Middle hull of a rope-towed trimaran that carries a current profiler over stony rivers; 300 a year, on a small tooling budget. Positions are across / aft of the profiler's axis, in mm.
- Profiler: 225 diameter, upright through the hull.
- Frame: M6 screws at ±102 / ±131, on one level; 1,000 N along the boat.
- Bought hatch at 0 / 309: cut-out 216, flange 252, twelve M4 on a 236 circle.
- Waisted hexagonal brass inserts: M6, 14 across flats, 18 long; M4, 10 across flats, 11 long below a collar that stands 2.6 proud and carries the hatch's flange.
- Switch M12, flat 5.2 from its axis, at 102 / 181.
- Data socket at −98 / 176 and antenna at −96 / 444: M16, flat at 7.
- Breather: 12 hole at −56 / 445.
- Under the hatch: battery 151 × 65 × 94 and radio box 130 × 80 × 35.
- Float most of 19 kg; at most 1,400 long.

A closed hull with a hole right through it, tough enough for stones, suits rotomoulded HDPE. The skin is 3.2 mm, and a simple two-part mould suits 300 a year.

The mould parts at the widest line, 118 mm above the keel. The well is narrowest there, at 235 mm, and opens by 1 degree both ways, so both halves release. That leaves 5 mm round the profiler.

The hull is 1,200 mm long and about 285 wide, full at the stern where battery and radio stand. The frame's four inserts share one flat deck at 160 mm. The hatch seat stands 17 mm higher, so water runs off it.

Skin grows round every insert, fills its waist and keys its hexagon, so no frame or hatch screw opens the hull. Hatch cut-out and ports are routed afterwards. Switch, socket and antenna get D-shaped holes with 0.15 mm of play, which keep them from turning while their nuts are tightened.

CAD program (FreeCAD, mm):

```python
"""Centre hull. x runs across the boat (port is +x), y aft from the hull's middle, z up from its keel; the profiler's axis is at y = 113."""

import math
import FreeCAD as App
import Part
from FreeCAD import Vector

DECK = 160  # the level on which the frame stands
WALL = 3.2  # skin of all three hulls
EDGE_R, STEP_R, RIM_R = 7, 10, 6  # rounds of the deck edges, of the ramps, and of the well and the hatch seat
DRAFT = math.tan(math.radians(1))
HULL_PLAN = [(55, 600), (108, 600), (134, 598), (136, 566), (141, 460), (143, 250), (143, 30), (124, -170), (100, -360), (78, -500), (50, -574), (15, -601)]
HULL_LINES = [(0, -255, 545, 32, 54), (14, -400, 582, 71, 94), (50, -515, 596, 118, 123), (118, -601, 600, 143, 143), (190, -598, 597, 140, 138)]
KNUCKLE = HULL_LINES[-2][0]
FOREDECK, FOREDECK_R = ((-620, 141), (0, 155)), 600  # (y, z) at both ends of its crown, and its camber
PLATFORM_Y, HULL_RAMP = -44, 36
GROOVE_R, GROOVE_Y, GROOVE_PITCH, GROOVE_DEPTHS = 6, -160, 82, (5, 3.8, 2.7, 2, 1.4)
STERN_DECK, STERN_DECK_Y, STERN_DECK_R = 169, 350, 140
HATCH_Y, HATCH_SEAT, SEAT_R, HATCH_HOLE = 422, 177, 130, 216
WELL_Y, WELL_D = 113, 235  # takes a profiler of 225, and cuts a scallop from each bilge
SWITCH_AT, SOCKET_AT, ANTENNA_AT = (102, 294), (-98, 289), (-96, 557)
SWITCH_STUD, PORT_STUD, PORT_PLAY = (12, 5.2), (16, 7), 0.15  # thread, and its flat from the axis: a D-hole keeps each fitting from turning
BREATHER_AT = (-56, 558)  # behind the lid; vents the battery's compartment
VENT_HOLE = 12
BAR_PITCH = 262
FRONT_Y, REAR_Y = WELL_Y - BAR_PITCH / 2, WELL_Y + BAR_PITCH / 2
HULL_SCREW_X = 102
FRAME_INSERT, HATCH_INSERT = (6, 14, 18, 13, 9.5), (4, 10, 11, 9.5, 6.5)
INSERT_HEAD = 3
INSERT_GROOVE = 4
HATCH_SCREW_R = 118
HATCH_SCREWS = 12


def ring_of(plan, z, bow, stern, fore, aft):
    """The control points of one waterline, all round from the middle of the transom."""
    wide, last, first = max(x for x, y in plan), plan[0][1], plan[-1][1]
    shares = [(x / wide, (y - first) / (last - first)) for x, y in plan]
    side = [Vector(u * (fore + v * (aft - fore)), bow + v * (stern - bow), z) for u, v in shares]
    return [Vector(0, stern, z), *side, *[Vector(-p.x, p.y, z) for p in side[::-1]], Vector(0, stern, z)]


def inside_of(rings, wall):
    """The same waterlines, one wall further in."""
    inner = []
    for k, ring in enumerate(rings):
        loop, moves = [ring[-2], *ring, ring[1]], []
        for i, (below, above) in enumerate(zip(rings[max(k - 1, 0)], rings[min(k + 1, len(rings) - 1)])):
            along = (loop[i + 1] - loop[i]).normalize() + (loop[i + 2] - loop[i + 1]).normalize()
            inward = Vector(along.y, -along.x, 0).normalize()
            moves.append((inward * (2 / along.Length), math.atan2(above.z - below.z, (below - above).dot(inward))))
        lift = wall if k == 0 else wall * math.cos(moves[len(ring) // 4][1]) if k < len(rings) - 2 else 0
        inner.append([p + way * ((wall - lift * math.cos(slope)) / math.sin(slope)) + Vector(0, 0, lift) for p, (way, slope) in zip(ring, moves)])
    return inner


def sides(plan, lines, wall):
    """Bottom and sides of a hull: a round bilge up to the knuckle, a straight strake above it."""
    rings = [ring_of(plan, *line) for line in lines]
    spans = len(rings[0]) - 3
    knots = [float(k) for k in range(spans + 1)]
    mults = [4] + [1] * (spans - 1) + [4]
    levels = []
    for ring in inside_of(rings, wall) if wall else rings:
        curve = Part.BSplineCurve()
        curve.buildFromPolesMultsKnots(ring, mults, knots, False, 3)
        levels.append(Part.Wire([curve.toShape()]))
    bilge = Part.makeLoft(levels[:-1], True, False, False, 8)
    strake = Part.makeLoft(levels[-2:], True, True)
    return bilge.fuse(strake)


def cambered(crown, radius, half, wall):
    """A deck of even camber under a straight crown, and all that lies below it."""
    start, end = (Vector(0, y, z - wall) for y, z in crown)
    drop = radius - wall - math.sqrt((radius - wall) ** 2 - half**2)
    up = (end - start).cross(Vector(-1, 0, 0)).normalize()
    across = Vector(half, 0, 0)
    left, right = start - across - up * drop, start + across - up * drop
    arc = Part.Arc(left, start, right).toShape()
    rest = Part.makePolygon([right, start + across - up * 300, start - across - up * 300, left])
    return Part.Face(Part.Wire([arc, *rest.Edges])).extrude(end - start)


def platform(fore, aft, level, ramp, half, wall):
    """A flat deck with a ramp at each end."""
    back, run = wall * math.tan(math.radians(ramp / 2)), 60 / math.tan(math.radians(ramp))
    fore, aft, top = fore + back, aft - back, level - wall
    outline = [(fore, top), (fore - run, top - 60), (fore - run, -150), (aft + run, -150), (aft + run, top - 60), (aft, top), (fore, top)]
    return Part.Face(Part.makePolygon([Vector(-half, y, z) for y, z in outline])).extrude(Vector(2 * half, 0, 0))


def ramp_edges(part, ramp, end):
    """The foot (end 0) or the head (end -1) of every ramp of that slope."""
    planes = [f for f in part.Faces if isinstance(f.Surface, Part.Plane)]
    ramps = [f for f in planes if abs(abs(f.normalAt(0, 0).z) - math.cos(math.radians(ramp))) < 0.01]
    return [sorted((e for e in f.Edges if e.BoundBox.XLength > 100), key=lambda e: e.CenterOfMass.z)[end] for f in ramps]


def sheer_of(part, knuckle):
    """The edge between the upper strake and the decks."""
    strakes = [f for f in part.Faces if abs(min(v.Z for v in f.Vertexes) - knuckle) < 0.1]
    strake = max(strakes, key=lambda f: f.Area)
    return [e for e in strake.Edges if all(v.Z > knuckle + 1 for v in e.Vertexes)]


def tier(radius, top, foot, slope, wall):
    """A round, flat-topped step of the deck about the hatch."""
    angle = math.radians(slope)
    edge = radius - wall * math.tan(angle / 2)
    r = RIM_R - wall
    setback = r * math.tan(angle / 2)

    def at(x, z):
        return Vector(x, HATCH_Y, z - wall)

    flat_end = at(edge - setback, top)
    middle = at(edge - setback + r * math.sin(angle / 2), top - r + r * math.cos(angle / 2))
    slope_start = at(edge + setback * math.cos(angle), top - setback * math.sin(angle))
    rim = Part.Arc(flat_end, middle, slope_start).toShape()
    rest = Part.makePolygon([slope_start, at(edge + (top - foot) / math.tan(angle), foot), at(0, foot), at(0, top), flat_end])
    return Part.Face(Part.Wire([rim, *rest.Edges])).revolve(Vector(0, HATCH_Y, 0), Vector(0, 0, 1), 360)


def hexagon(apothem, bottom, height):
    """A hexagonal prism with a corner toward +x."""
    radius = apothem / math.cos(math.pi / 6)
    corners = [Vector(radius * math.cos(k * math.pi / 3), radius * math.sin(k * math.pi / 3), bottom) for k in range(6)]
    return Part.Face(Part.makePolygon(corners + corners[:1])).extrude(Vector(0, 0, height))


def anchor(fitting):
    """What the hull's skin closes round, below z = 0: a round head, a groove against pull and a hexagon against turning."""
    _, flats, length, _, waist = fitting
    head = Part.makeCylinder(flats / 2, INSERT_HEAD, Vector(0, 0, -INSERT_HEAD))
    groove = Part.makeCylinder(waist / 2, INSERT_GROOVE, Vector(0, 0, -INSERT_HEAD - INSERT_GROOVE))
    grip = hexagon(flats / 2, -length, length - INSERT_HEAD - INSERT_GROOVE)
    return head.fuse(groove).fuse(grip)


def boss(fitting):
    """The skin that grows over an insert and fills its groove."""
    _, flats, length, _, _ = fitting
    neck, middle = flats / 2 + WALL - 0.1, INSERT_HEAD + INSERT_GROOVE / 2
    bottom = -length - WALL
    skin = hexagon(flats / 2 + WALL + 0.1, bottom, length + WALL)
    skin = skin.makeFillet(WALL + 1.6, [e for e in skin.Edges if e.BoundBox.ZLength > length])
    skin = skin.makeFillet(WALL + 0.8, [e for e in skin.Edges if e.BoundBox.ZMax < bottom + 0.1])
    # narrowest over the groove, and flared into the wall
    skin = skin.common(Part.makeCone(neck + length / 2, neck, length, Vector(0, 0, -middle - length)))
    return skin.fuse(Part.makeCone(neck, neck + 3.2, middle, Vector(0, 0, -middle)))


PORTS = [(SWITCH_AT, DECK, SWITCH_STUD), (SOCKET_AT, DECK, PORT_STUD), (ANTENNA_AT, STERN_DECK, PORT_STUD)]
RING_ANGLES = [math.radians((k + 0.5) * 360 / HATCH_SCREWS) for k in range(HATCH_SCREWS)]
RING_SCREWS = [(HATCH_SCREW_R * math.cos(a), HATCH_SCREW_R * math.sin(a)) for a in RING_ANGLES]
DECK_SEATS = [Vector(s * HULL_SCREW_X, y, DECK) for y in (FRONT_Y, REAR_Y) for s in (-1, 1)]
HATCH_SEATS = [Vector(x, HATCH_Y + y, HATCH_SEAT) for x, y in RING_SCREWS]
HULL_SEATS = [(seat, FRAME_INSERT) for seat in DECK_SEATS] + [(seat, HATCH_INSERT) for seat in HATCH_SEATS]


def hull_form(wall):
    """The centre hull's outside (wall 0), or the room in it."""
    decks = cambered(FOREDECK, FOREDECK_R, 160, wall)
    decks = decks.fuse(platform(PLATFORM_Y, 640, DECK, HULL_RAMP, 160, wall)).removeSplitter()
    decks = decks.fuse(platform(STERN_DECK_Y, 640, STERN_DECK, HULL_RAMP, 160, wall)).removeSplitter()
    decks = decks.cut(Part.makeBox(400, 400, 600, Vector(-200, 620, -300)))
    decks = decks.makeFillet(STEP_R + wall, ramp_edges(decks, HULL_RAMP, 0))
    decks = decks.makeFillet(STEP_R - wall, ramp_edges(decks, HULL_RAMP, -1))

    form = sides(HULL_PLAN, HULL_LINES, wall).common(decks)
    form = form.makeFillet(EDGE_R - wall, sheer_of(form, KNUCKLE))
    step = tier(STERN_DECK_R, STERN_DECK - 2, DECK - 2, 45, wall)
    form = form.fuse(step.cut(Part.makeBox(400, 400, 400, Vector(-200, STERN_DECK_Y + 8, 0))))
    form = form.fuse(tier(SEAT_R, HATCH_SEAT, STERN_DECK - 4, 60, wall))

    (y0, z0), (y1, z1) = FOREDECK
    for k, depth in enumerate(GROOVE_DEPTHS):  # straight grooves, which fade out on the camber
        y = GROOVE_Y - k * GROOVE_PITCH
        z = z0 + (z1 - z0) * (y - y0) / (y1 - y0) + GROOVE_R - depth
        form = form.cut(Part.makeCylinder(GROOVE_R + wall, 220, Vector(-110, y, z), Vector(1, 0, 0)))

    r = WELL_D / 2 + wall
    # the well opens both ways from the parting
    outline = [(0, -10), (r + (KNUCKLE + 10) * DRAFT, -10), (r, KNUCKLE), (r + 50 * DRAFT, KNUCKLE + 50), (0, KNUCKLE + 50), (0, -10)]
    well = Part.Face(Part.makePolygon([Vector(x, WELL_Y, z) for x, z in outline]))
    form = form.cut(well.revolve(Vector(0, WELL_Y, 0), Vector(0, 0, 1), 360))

    def on_rim(p):
        rise = abs(p.z - KNUCKLE)
        return rise > 1 and abs(math.dist((p.x, p.y), (0, WELL_Y)) - r - rise * DRAFT) < 0.1

    rims = []
    for e in form.Edges:
        first, last = e.ParameterRange
        if all(on_rim(e.valueAt(first + t * (last - first))) for t in (0, 0.5, 1)):
            rims.append(e)
    return form.makeFillet(RIM_R - wall, rims)


def moulding(form, seats):
    """A hull as it leaves the mould, less its inserts."""
    room = form(WALL).cut([boss(fitting).translated(seat) for seat, fitting in seats])
    skin = form(0).cut(room)
    return skin.cut([anchor(fitting).translated(seat) for seat, fitting in seats])


def flatted(stud, play):
    """The section of a threaded stud's hole, with a flat toward +x."""
    r, flat = stud[0] / 2 + play, stud[1] + play
    half = math.sqrt(r**2 - flat**2)
    start, end = Vector(flat, half, 0), Vector(flat, -half, 0)
    arc = Part.Arc(start, Vector(-r, 0, 0), end).toShape()
    return Part.Face(Part.Wire([arc, Part.LineSegment(end, start).toShape()]))


hull = moulding(hull_form, HULL_SEATS)
for at, z, d in (((0, HATCH_Y), HATCH_SEAT, HATCH_HOLE), (BREATHER_AT, STERN_DECK, VENT_HOLE)):
    hull = hull.cut(Part.makeCylinder(d / 2, 4 * WALL, Vector(*at, z - 2 * WALL)))
for at, z, stud in PORTS:
    section = flatted(stud, PORT_PLAY).translated(Vector(*at, z - 2 * WALL))
    hull = hull.cut(section.extrude(Vector(0, 0, 4 * WALL)))

result = hull
Part.show(result)
```
